Please design the housing for the front bearing of a dividing head's spindle. Measure from the flat front of the cast body, forwards positive. The body offers a 68 mm bore, 20 mm deep, and four tapped M4 holes on a 77 mm circle.

The bearing is a 32007 taper roller. Its cup is 62 mm in diameter and 14 mm wide, with its rear face at -16 mm. Preload pushes the cup backwards. The cut and the work's weight together put 2.7 kN across it. A 42 mm hub turns behind the bearing, against its inner ring.

A spindle collar, 61.5 mm in diameter, turns between 2 and 8.5 mm. A plate wider than the housing turns at 8.5 mm. An index pin slides past in front of the body, and its underside is 44.5 mm from the spindle's axis. There is no lip seal, yet chips must stay out and old grease must escape. 1,500 a year.

The seat must centre the bearing cup, take its backward thrust and close the front of the body. It is turned from cast iron, with the spigot and the bearing bore cut in one chucking so that they run true.

The spigot is 67.98 mm in diameter and 19 mm long. At 2.7 kN it sees about 2,700 / (68 x 19) = 2 MPa. The cup presses into a 61.98 mm bore against a lip 3 mm thick. The lip's 55 mm hole leaves a 3.5 mm shoulder and clears the hub. Thrust passes from the lip to the flange and into the body's face, so the screws only hold the seat in place.

The bore carries on forward over the spindle's collar. The gap of 0.24 mm round it hinders chips and lets old grease out.

The flange is 88 mm across, which clears the index pin by 0.5 mm. It is 8 mm thick and ends 0.5 mm short of the turning plate, so the screw heads are sunk in counterbores.

CAD program (build123d, mm):

```python
"""Bearing seat, about the spindle's axis. Z points forwards, and the body's front face is at z = 31."""

from build123d import *

CLEAR, COUNTERBORE = {4: 4.5, 5: 5.5, 6: 6.6, 10: 11}, {4: 7.5, 5: 9.5}  # holes for ISO metric screws
SNUG = 0.02
EDGE = 0.5
FRONT = 31
COLLAR_X = 33
BEARING_OD = 62
BEARING_W = 18
CUP_X = COLLAR_X - BEARING_W
SEAT_D = 68
SEAT_X = 12
SEAT_LIP = 55
SEAT_FLANGE = 88
SEAT_T = 8
SEAT_SCREWS = (38.5, 4, 45)
SEAT_SUNK = 4.4
DOWN = (Align.CENTER, Align.CENTER, Align.MAX)


def section(*corners):
    """Half section about Z; a corner is (diameter, z) or (diameter, z, chamfer)."""
    with BuildSketch(Plane.XZ) as sketch:
        Polygon(*[(d / 2, z) for d, z, *_ in corners], align=None)
        for d, z, *size in corners:
            if any(size):
                chamfer(sketch.vertices().sort_by_distance((d / 2, z))[0], *size)
    return sketch.sketch


def drill(d, depth):
    Cylinder(d / 2, depth, align=DOWN, mode=Mode.SUBTRACT)


with BuildPart() as seat:
    face = FRONT + SEAT_T
    revolve(section((SEAT_LIP, SEAT_X), (SEAT_D - SNUG, SEAT_X, 1), (SEAT_D - SNUG, FRONT), (SEAT_FLANGE, FRONT, EDGE),
                    (SEAT_FLANGE, face, EDGE), (BEARING_OD - SNUG, face, 1), (BEARING_OD - SNUG, CUP_X), (SEAT_LIP, CUP_X)), Axis.Z)
    with Locations((0, 0, face)), PolarLocations(*SEAT_SCREWS):
        drill(CLEAR[4], SEAT_T)
        drill(COUNTERBORE[4], SEAT_SUNK)

result = seat.part
```
